An aluminium block slides into the end of a folded steel channel and is screwed to it from above and below. The block is 45 mm high, 30 mm wide and 60 mm long; the channel is nominally 46 mm high inside. Folding leaves that height uncertain by about half a millimetre either way. If the screws had to close the gap, they would bend the channel's flanges.

Design the piece that fills the gap on top of the block. Two M5 screws pass through it on the block's centre line, 20 and 52 mm from the block's rear end. The joint carries shock loads and must not settle. The fitter chooses and inserts the piece at the bench. 2,400 joints a year.

The gap runs from 0.5 to 1.5 mm, so one fixed thickness cannot fill it. The piece is a flat shim, 1 mm nominal, cut from sheet in steps across that range; the fitter measures the gap and picks one.

Stainless 304 needs no coating. Paint would add an unknown thickness and settle under the screws, and bare mild steel would rust in the joint.

The shim covers the block's full 60 mm, so the flange is supported under both screws. At 28 mm wide it stays 1 mm inside the block's edges and clear of the channel's inner fold. The two 5.5 mm holes lie 10 mm to one side of the middle and 22 mm to the other, as the screws do. Laser cutting gives the outline with 3 mm corners, and tumbling removes the burr, which would otherwise falsify the thickness.

CAD program (CadQuery, mm):

```python
"""Nose shim. The origin is in the middle of its underside, which lies on the block; the block's rear end is at x = -30."""

import cadquery as cq

CLEAR = {3: 3.4, 4: 4.5, 5: 5.5, 6: 6.6, 8: 9, 10: 11}
NOSE = (45, 30, 60)
NOSE_SCREWS = (20, 52)
NOSE_SHIM = 1


def flat_plate(size, *drilled, radius=3):
    """A rectangular plate on z = 0; drilled is pairs of a diameter and its places."""
    part = cq.Workplane("XY").rect(*size[:2]).extrude(size[2]).edges("|Z").fillet(radius)
    for d, points in drilled:
        part = part.cut(cq.Workplane("XY").pushPoints(points).circle(d / 2).extrude(size[2]))
    return part


result = flat_plate((NOSE[2], NOSE[1] - 2, NOSE_SHIM), (CLEAR[5], [(z - NOSE[2] / 2, 0) for z in NOSE_SCREWS]))
```
